- Platform on top of a robot car's camera tower, carrying the servo that pans the camera.
- Datum: the plate's middle; y runs across the car, +x to the tail.
- Below: two M3 pillars, 4.7 mm across flats, at y ±24.5.
- Above: two M2 pillars, 3.5 mm round, at y ±14, hold the servo. Its case, 22.5 mm along y and 12 mm wide, hangs 5.9 mm below their feet. Three 1.1 mm wires, side by side, leave its -y end and must pass down beside it.
- A battery lid lifts straight up past the front, from x -16 forwards.
- Pupils grab the camera, which is centred at y -5.35: 9 N upwards, or 9 N fore and aft 58 mm above the plate.
- Needed: 5,000 a year, for indoor use.

A flat plate with a window does the job, so it is laser-cut from 3 mm acrylic, 57 x 25 mm. Its front edge is at x -12.5, 3.5 mm clear of the lid's path.

The servo's case passes a 23.2 x 12.5 mm window. A notch at the -y end, 4.2 mm wide and 1.5 mm deep, gives the wires 1.85 mm beside the case. It breaks slightly into the M2 hole there, so that pillar seats on about 70 % of its ring.

Beside the window two strips of 6.25 mm remain. The camera is off centre, so of a 9 N lift the nearer M3 pillar takes 5.5 N. That bends the strips with 5.5 N x 10.5 mm = 58 N mm, or 3.1 MPa.

The fore-and-aft pull matters more, since both pillars stand in one row. It puts about 0.61 x 9 x 58 = 318 N mm on the nearer M3 pillar, or 135 N in its M3 screw. The M2 pillar at y -14 fares worse: about 0.69 x 9 x 58 = 360 N mm on a foot of 1.75 mm radius, or 206 N in its M2 screw. The steel bears that, at 100 MPa. The acrylic there is weakened by the notch, and the 3.1 MPa above is for the lift only, so its strength under this pull is still open. Before the year's plates are cut, pull the camera of a built tower fore and aft with 9 N, and look for cracks from the notch and dents under that foot.

Four 3 mm square holes and four 2.3 mm round ones complete the plate.

The model, in CadQuery:

```python
"""Pan plate."""

import cadquery as cq

SHEET = 3
M3_HOLE = 3.3
M2_HOLE = 2.3
EAR_PITCH = 28
SERVO_WINDOW = (23.2, 12.5)
LEAD_NOTCH = (1.5, 4.2)
TOWER_Y = 24.5
PAN_PLATE = (25, 57)


def servo_cutout(notched=True):
    cutout = cq.Workplane("XY").rect(*SERVO_WINDOW).extrude(SHEET)
    if notched:  # the lead goes through beside the case
        notch = (
            cq.Workplane("XY")
            .center(-(SERVO_WINDOW[0] + LEAD_NOTCH[0]) / 2, 0)
            .rect(*LEAD_NOTCH)
            .extrude(SHEET)
        )
        cutout = cutout.union(notch)
    ears = (
        cq.Workplane("XY")
        .pushPoints([(-EAR_PITCH / 2, 0), (EAR_PITCH / 2, 0)])
        .circle(M2_HOLE / 2)
        .extrude(SHEET)
    )
    return cutout.union(ears)


slots = (
    cq.Workplane("XY")
    .rarray(17, 48, 2, 2)
    .rect(3, 3)
    .extrude(SHEET)
    .edges("|Z")
    .fillet(0.5)
)

plate = (
    cq.Workplane("XY")
    .rect(*PAN_PLATE)
    .extrude(SHEET)
    .edges("|Z")
    .fillet(1.5)
    .cut(servo_cutout().rotate((0, 0, 0), (0, 0, 1), 90))
    .cut(slots)
)
plate = (
    plate.copyWorkplane(cq.Workplane("XY"))
    .pushPoints([(0, -TOWER_Y), (0, TOWER_Y)])
    .circle(M3_HOLE / 2)
    .cutBlind(SHEET)
)
plate = (
    plate.copyWorkplane(cq.Workplane("XY"))
    .rarray(19, 27, 2, 2)
    .circle(M2_HOLE / 2)
    .cutBlind(SHEET)
)

result = plate
```
